Two bellows of an acid pump face each other across a wall and must move as one. This part links them.

Distances from the wall's middle, in mm, the same on both sides:
- Stop faces on the wall at 23; total stroke 28
- Stop disc on each end of the link: 4 thick, 27.2 bore, clamped against the bellows
- Bellows hub: M27 x 2 blind thread, 35 deep
- Bellows flanges: keyed to the pump's body once fitted, so that they can't turn
- Guide rings: 31.3 bore; their sealing lips, 31 bore, begin at 20
- Load: up to 11.3 kN of compression when both bellows hold 7 bar
- Must be held against turning while the first bellows is screwed on
- Hot acids including HF, up to 100 °C; no metal
- One per pump, 300 a year

The load decides the material. An M27 stud has about 470 mm² at its root, so 11.3 kN makes 24 MPa if the threads carry it all. PTFE yields at 10 to 14, PCTFE at about 35, and both stand the acids. Those yields hold at room temperature.

In acid at 100 °C PCTFE yields at about 10, so the shaft as drawn misses its load: 24 MPa is over twice what it bears. A thicker stud can't cure that, since even the full 30.95 would bear 15 MPa. Nor can another material. No fluoroplastic bears 24 MPa at that heat, and HF attacks PEEK. A ceramic shaft would bear it, but 11.3 kN on the hub's PTFE thread, 27 across and 32 long, makes 4 MPa of shear, and hot PTFE gives way at about 3.

So no cure lies within the brief: the load itself has to come down, and the lead engineer must choose how before the shaft is made. The better way is a three-position valve in the bench's air supply. It vents both bellows in the middle and rests there until the full one is down to 1.5 bar. The shaft would then bear 2.4 kN, or 5 MPa, half of what it yields at. Without that valve, the air itself would have to stay at 1.5 bar for the same stress, and the pump would deliver at no more than that.

The plain part is 74 long: 46 between the stop faces plus the 28 stroke. At 30.95 across it runs 0.05 under the sealing lips.

Each stud is 36 long, of which the disc takes 4 and the hub's thread 32. Both have ordinary right-hand threads. Once the bellows are kept from turning, the shaft cannot work loose, since turning it either way tightens one end.

Two flats, 27 apart and 10 long, sit in the middle for a spanner. At full stroke they reach 19 from the wall's middle, 1 short of the lips. Turned from rod, flats milled.

CAD program (CadQuery, mm):

```python
"""Link shaft. Once both flanges are keyed it can't work loose: turning either way tightens one of its ends."""

import cadquery as cq

SHAFT_THREAD = (27, 2)  # M27x2
STROKE = 28
STOP_X = 23
SHAFT_D, SHAFT_L, SHAFT_FLATS, SHAFT_FLATS_L = 30.95, 2 * STOP_X + STROKE, 27, 10
STUD_L = 36

end = SHAFT_L / 2 + STUD_L
flats = (
    cq.Workplane("XY")
    .rarray(SHAFT_FLATS + SHAFT_D, 1, 2, 1)
    .box(SHAFT_D, SHAFT_D, SHAFT_FLATS_L)
)

result = (
    cq.Workplane("XY")
    .cylinder(SHAFT_L, SHAFT_D / 2)
    .edges("%CIRCLE")
    .chamfer(0.5)
    .union(cq.Workplane("XY").cylinder(2 * end, SHAFT_THREAD[0] / 2))
    .faces("<Z or >Z")
    .edges()
    .chamfer(1.5)
    .cut(flats)
)
```
